- Guard over the pump outlet in the roof of a pool cleaner. Heights are from the floor, radii from the pump's axis, in mm.
- It sits in a round opening of the roof cover, 66.4 across at height 260 and flaring above that.
- Under the cover, three bosses for 3.5 mm tapping screws end at height 250.5, on radius 42, 120 degrees apart.
- The pump duct below ends at 247.5 with a bore of about 61. The propeller's screw head turns at up to 244.4.
- About 19 m³/h passes upward. The jet also presses the machine to the wall, so blockage costs grip.
- Fingers must stay out: no gap over 12.
- Sun, chlorine, and owners who rest things on it. 20,000 a year.

Sixteen radial spokes settle the finger gap. At the rim, radius 30.5 mm, they leave about 10.5 mm between them, and less further in. They are 1.8 mm thick below and 1.3 mm at the top, but nearly 9 mm tall, so they are stiff downward while some 70% of the bore stays open.

The spokes run from a small hollow hub to a ring that continues the duct's bore and fills the cover's opening up to height 260. The hub's underside is at 251, which clears the turning screw head by 6.6 mm.

The bosses point down, so the grille goes in from below. A 2.5 mm flange at the ring's foot has three ears with 3.8 mm holes, and no screw shows on the roof.

It is moulded in ASA for the sun. All the spokes taper one way, so a plain two-part mould forms it.

The part in FreeCAD (millimetres):

```python
"""Outlet grille."""

import FreeCAD as App
import Part
from FreeCAD import Vector

THIN = 2.5  # ring's wall, flange and ears
CLEAR = 3.8
OUTLET_BORE = 61
OUTLET_Z = 260
OUTLET_FOOT = 248
SPOKES = 16
OUTLET_SCREW_R = 42


def prism(corners, start, end):
    """An extrusion along X from start to end; corners are (y, z)."""
    points = [Vector(start, y, z) for y, z in corners]
    return Part.Face(Part.makePolygon(points + points[:1])).extrude(Vector(end - start, 0, 0))


def turned(corners):
    """Revolves the half section (radius, z) about Z."""
    points = [Vector(x, 0, z) for x, z in corners]
    return Part.Face(Part.makePolygon(points + points[:1])).revolve(Vector(0, 0, 0), Vector(0, 0, 1), 360)


def polar(shape, count):
    """Copies of the shape, evenly spaced about Z."""
    return [shape.rotated(Vector(0, 0, 0), Vector(0, 0, 1), k * 360 / count) for k in range(count)]


r, low = OUTLET_BORE / 2, OUTLET_FOOT
grille = turned([(r - 0.2, low), (r + THIN + 3, low), (r + THIN + 3, low + THIN), (r + THIN + 0.1, low + THIN), (r + THIN - 0.1, OUTLET_Z), (r, OUTLET_Z)])

hub = turned([(0, OUTLET_Z), (7, OUTLET_Z), (7.2, low + 3), (5, low + 3), (4.8, OUTLET_Z - 2), (0, OUTLET_Z - 2)])
rim = [e for e in hub.Edges if isinstance(e.Curve, Part.Circle) and abs(e.CenterOfMass.z - OUTLET_Z) < 1e-3]
hub = hub.makeFillet(0.8, rim)

spoke = prism([(-0.9, low + 3), (0.9, low + 3), (0.65, OUTLET_Z - 0.3), (-0.65, OUTLET_Z - 0.3)], 6, r + 1)

# ears
inner, outer = OUTLET_SCREW_R - 6, OUTLET_SCREW_R
slot = Part.Wire([
    Part.LineSegment(Vector(inner, -5, low), Vector(outer, -5, low)).toShape(),
    Part.Arc(Vector(outer, -5, low), Vector(outer + 5, 0, low), Vector(outer, 5, low)).toShape(),
    Part.LineSegment(Vector(outer, 5, low), Vector(inner, 5, low)).toShape(),
    Part.Arc(Vector(inner, 5, low), Vector(inner - 5, 0, low), Vector(inner, -5, low)).toShape(),
])
ear = Part.Face(slot).extrude(Vector(0, 0, THIN))
ear = ear.cut(Part.makeCylinder(CLEAR / 2, THIN + 2, Vector(OUTLET_SCREW_R, 0, low - 1)))

result = grille.multiFuse([hub] + polar(spoke, SPOKES) + polar(ear, 3)).removeSplitter()
Part.show(result)
```
